- Non-return valve in a robot vacuum's dust bin: it opens when the fan runs and keeps dirt in when it stops or the bin is carried.
- It lies on top of a polycarbonate chimney. Datum: the chimney's middle, x across, y forward, z up from its top face.
- The top face is about 54.4 x 14.4 mm. The opening in it is 50 mm wide, from y -5.5 to 3; the strip ahead of that is free for fixing.
- The bin's cover is 15 mm above.
- Air: 4.5 l/s from below, at up to 1 kPa, with grit and hair.
- It should swing up about 60° and fall shut by itself.
- 60,000 a year.

A hinge with a pin would clog with hair, so the valve is a plain piece of rubber sheet that bends along its glued front edge. Natural rubber takes that bend again and again, and a die cuts it from the sheet in one stroke.

It measures 53 x 14 mm. That laps the opening by 1.5 mm at the ends and at the rear edge, and leaves a strip 4 mm wide in front for adhesive. The free part is 10 mm long, so it stays under the cover at any angle.

The thickness is 0.5 mm. Shut, 1 kPa over the opening lifts it with 0.4 N; in the stream of about 11 m/s only some 0.03 N is left to hold it up. A sheet of 1 mm would be eight times as stiff and would throttle the air. Whether it reaches 60° is to be tested.

Corners are rounded by 2 mm so that they don't curl or catch hair.

The model, in OpenSCAD:

```openscad
// Flap.

$fn = 96;

SLOT_H = 12;
THROAT_W = 52;
FLAP = [THROAT_W + 1, SLOT_H + 2];
FLAP_T = 0.5;

module pad(size, r = 0) {
    offset(r) square([size.x - 2 * r, size.y - 2 * r], center = true);
}

linear_extrude(FLAP_T) pad(FLAP, 2);
```
